A window cleaning robot runs on two toothed belts. Each goes round a driven wheel and this free one. Distances z run outward along the axle, from the robot's middle.

- Belt: 5 mm pitch, 18 mm wide, middle at z 65.2. Its teeth are 2.7 mm wide at the root and 1.2 deep. The wheel needs 23 teeth, to match the driven one.
- The belt's tread runs 20.5 mm from the axle, on the glass; nothing else may touch the glass.
- Fixed steel pin, 4 mm, between bosses at z 59.0 and 72.5.
- Housing walls at z 54 and 76.5.
- The belt must be held sideways at both edges. A separate acetal ring does so on the outer side: its spigot is 28.9 mm across and reaches in to z 71.5, with a step of 29.4 mm outside z 72.9.
- About 40 N on the pin, at 53 rpm, with water and grit about.
- 100,000 a year.

This wheel turns slowly on a plain pin, so acetal can be its own bearing: 40 N over 4 x 13.1 mm is 0.8 MPa. The bore is 4.2 mm, and the hub leaves 0.2 mm to the boss at each end.

With 23 teeth at 5 mm the pitch radius is 18.3 mm; the rim's outside is 17.85 mm. Its grooves are 3 mm wide and 1.4 deep, a little more than the belt's teeth.

Two fixed flanges would trap the toothed rim in a simple mould. So only the inner flange is moulded on, with a radius of 19.3 mm, 1.2 mm clear of the glass. The rim's outer mouth is 29 mm across and takes the ring's spigot. The ring's step overlaps it by 0.2 mm a side, which melts in an ultrasonic weld.

The rim is hollowed from both sides down to a 2 mm web at mid-width, so neither hollow is deeper than 10 mm. Five thin spokes stiffen the web on its inner side.

CAD program (FreeCAD, mm):

```python
"""Idler."""

import math
import FreeCAD as App
import Part
from FreeCAD import Vector

DRAFT = 0.6  # on ribs, bosses and inner walls
SHEAR = 0.2
TRACK_MID = 65.2
BELT_PITCH = 5
WHEEL_TEETH = 23
PITCH_R = WHEEL_TEETH * BELT_PITCH / (2 * math.pi)
WHEEL_R, FLANGE_R, FLANGE_T, WHEEL_W, HUB_FROM, HUB_TO = PITCH_R - 0.45, 19.3, 1, 18.4, 59.2, 72.3


def rod(d, z0, z1):
    """A plain cylinder between two heights."""
    return Part.makeCylinder(d / 2, abs(z1 - z0), Vector(0, 0, min(z0, z1)))


def cone(d0, d1, z0, z1):
    if z1 < z0:
        d0, d1, z0, z1 = d1, d0, z1, z0
    return Part.makeCone(d0 / 2, d1 / 2, z1 - z0, Vector(0, 0, z0))


def peg(d, root, tip):
    """A drafted boss or pocket, d across at its tip."""
    return cone(d + 2 * abs(tip - root) * math.tan(math.radians(DRAFT)), d, root, tip)


def pilot(body, d, mouth, floor, lead_in=0.3):
    """A cored hole with a lead-in at its mouth."""
    body = body.cut(rod(d, mouth, floor))
    return body.cut(cone(d + 2 * lead_in, d, mouth, mouth + math.copysign(lead_in, floor - mouth)))


def slab(w, l, z0, z1, draft=0):
    """A block, w by l at z0, that narrows toward z1, below it, by the draft."""
    h = z0 - z1
    inset = h * math.tan(math.radians(draft))
    block = Part.makeWedge(-w / 2, 0, -l / 2, -l / 2 + inset, -w / 2 + inset,
                           w / 2, h, l / 2, l / 2 - inset, w / 2 - inset)
    # the wedge narrows along +y: turn that to -z
    block.rotate(Vector(0, 0, 0), Vector(1, 0, 0), -90)
    return block.translated(Vector(0, 0, z0))


def round_circle(body, z, r, radius):
    """Rounds the circular edge of about radius r at height z."""
    edges = [e for e in body.Edges if isinstance(e.Curve, Part.Circle)
             and abs(e.Curve.Center.z - z) < 0.001 and abs(e.Curve.Radius - r) < 0.2]
    return body.makeFillet(radius, edges)


def turned(x, y, z, degrees):
    return App.Rotation(Vector(0, 0, 1), degrees).multVec(Vector(x, y, z))


WHEEL_FROM, WHEEL_TO, WHEEL_RIM, WHEEL_WEB = TRACK_MID - WHEEL_W / 2, TRACK_MID + WHEEL_W / 2, 14.6, 2
FLANGE_SEAT = WHEEL_RIM - 0.12  # the rim's radius at its mouth


def wheel_outline(less, z):
    r, edges = WHEEL_R - less, []
    grooves = [[turned(math.sqrt(depth ** 2 - half ** 2), half, z, 360 * k / WHEEL_TEETH)
                for depth, half in ((r, -1.5 - less), (r - 1.4, -0.95 - less), (r - 1.4, 0.95 + less), (r, 1.5 + less))]
               for k in range(WHEEL_TEETH)]
    for k, groove in enumerate(grooves):
        edges += [Part.LineSegment(a, b).toShape() for a, b in zip(groove, groove[1:])]
        middle = turned(r, 0, z, 360 * (k + 0.5) / WHEEL_TEETH)
        edges.append(Part.Arc(groove[-1], middle, grooves[(k + 1) % WHEEL_TEETH][0]).toShape())
    return Part.Wire(edges)


def toothed_wheel():
    wheel = Part.makeLoft([wheel_outline(0, WHEEL_FROM), wheel_outline(0.17, WHEEL_TO)], True, True)
    wheel = wheel.fuse(rod(2 * FLANGE_R, WHEEL_FROM - FLANGE_T, WHEEL_FROM))
    for rim, mouth, web, hub in (
        (2 * WHEEL_RIM, WHEEL_FROM - FLANGE_T, TRACK_MID - WHEEL_WEB / 2, HUB_FROM),
        (2 * WHEEL_RIM - 0.4, WHEEL_TO, TRACK_MID + WHEEL_WEB / 2, HUB_TO),
    ):
        wheel = wheel.cut(peg(rim, mouth, web))
        wheel = round_circle(wheel, web, rim / 2, WHEEL_WEB / 2)
        wheel = wheel.fuse(peg(10, TRACK_MID, hub))
        wheel = round_circle(wheel, web, 10 / 2, WHEEL_WEB / 2)
    # leads the ring's spigot in, and clears the fillet at the spigot's root
    wheel = wheel.cut(cone(2 * (FLANGE_SEAT + SHEAR + FLANGE_T / 2), 2 * (FLANGE_SEAT - SHEAR),
                           WHEEL_TO, WHEEL_TO - 2 * SHEAR - FLANGE_T / 2))
    # spokes
    spoke = slab(10.2, 1.3, TRACK_MID, HUB_FROM + 1.5, draft=DRAFT).translated(Vector(9.8, 0, 0))
    return wheel.multiFuse([spoke.rotated(Vector(0, 0, 0), Vector(0, 0, 1), 72 * k) for k in range(5)])


wheel = pilot(toothed_wheel(), 4.2, HUB_FROM, HUB_TO)

result = wheel
Part.show(result)
```
